A tray feeder's housing is a box: base plate, top plate, two end walls and two long side walls. This is a side wall.

- Base and top plate are 128 mm apart, and this distance sets the fit of the springs inside.
- The end walls leave 422 mm between them.
- M4 countersunk screws come through both plates, 185 mm either side of the wall's middle and 4 mm in from its outer face. They reach 10 mm into the wall.
- Springs push the top plate up with as much as 550 N, shared by eight screws. Two of them are in this wall.
- No screw may show on the outside, which is painted.
- The feeder shakes at 15 to 40 Hz for two shifts a day.
- 480 walls a year.

Hidden screws mean threads in the wall's edges, and those decide its thickness. Flat bar of 8 mm in 6061 leaves 2 mm of metal on both sides of an M4, with the screw line in its middle. Folded sheet would need flanges and visible fixings.

The load is light: 550 / 8 = 69 N a screw, against 10 mm of thread.

Height matters most, because it sets the spring lengths. So the bar is sawn and then milled to 128 mm. Length matters less. At 421.6 mm the wall has 0.2 mm of play at each end, so it drops between the end walls after painting. With the same threads at top and bottom, it fits either way up. The outer face stays plain and is powder-coated blue.

CAD program (CadQuery, mm):

```python
"""Feeder side wall, lying with its outer face up. From the middle of that face's lower edge; y runs up the wall's height."""

import cadquery as cq

PITCH = {3: 0.5, 4: 0.7, 5: 0.8, 6: 1, 8: 1.25, 12: 1, 20: 1.5, 22: 1, 24: 1.5, 25: 1.5, 32: 1.5}
FEEDER_BODY = (258, 454)
FEEDER_BASE_T = 10
FEEDER_WALL_TOP = 138
FEEDER_END_T = 16
FEEDER_SIDE_T = 8
SIDES = (-1, 1)


def drill(body, face, places, diameter, depth):
    return (
        body.faces(face)
        .workplane(centerOption="CenterOfBoundBox")
        .pushPoints(places)
        .hole(diameter, depth)
    )


def tap(body, face, places, size, depth):
    """A blind thread, drilled three pitches deeper."""
    body = drill(body, face, places, size, depth)
    return drill(body, face, places, round(size - PITCH[size] + 0.001, 1), depth + 3 * PITCH[size])


SIDE_WALL_SCREW = 185
WALL_H = FEEDER_WALL_TOP - FEEDER_BASE_T


def make_feeder_side_wall():
    half = FEEDER_BODY[1] / 2 - FEEDER_END_T - 0.2
    wall = cq.Workplane("XY", origin=(0, 0, -FEEDER_SIDE_T)).box(
        2 * half, WALL_H, FEEDER_SIDE_T, centered=(True, False, False)
    )
    for face in ("<Y", ">Y"):
        wall = tap(wall, face, [(i * SIDE_WALL_SCREW, 0) for i in SIDES], 4, 12)
    return wall


result = make_feeder_side_wall()
```
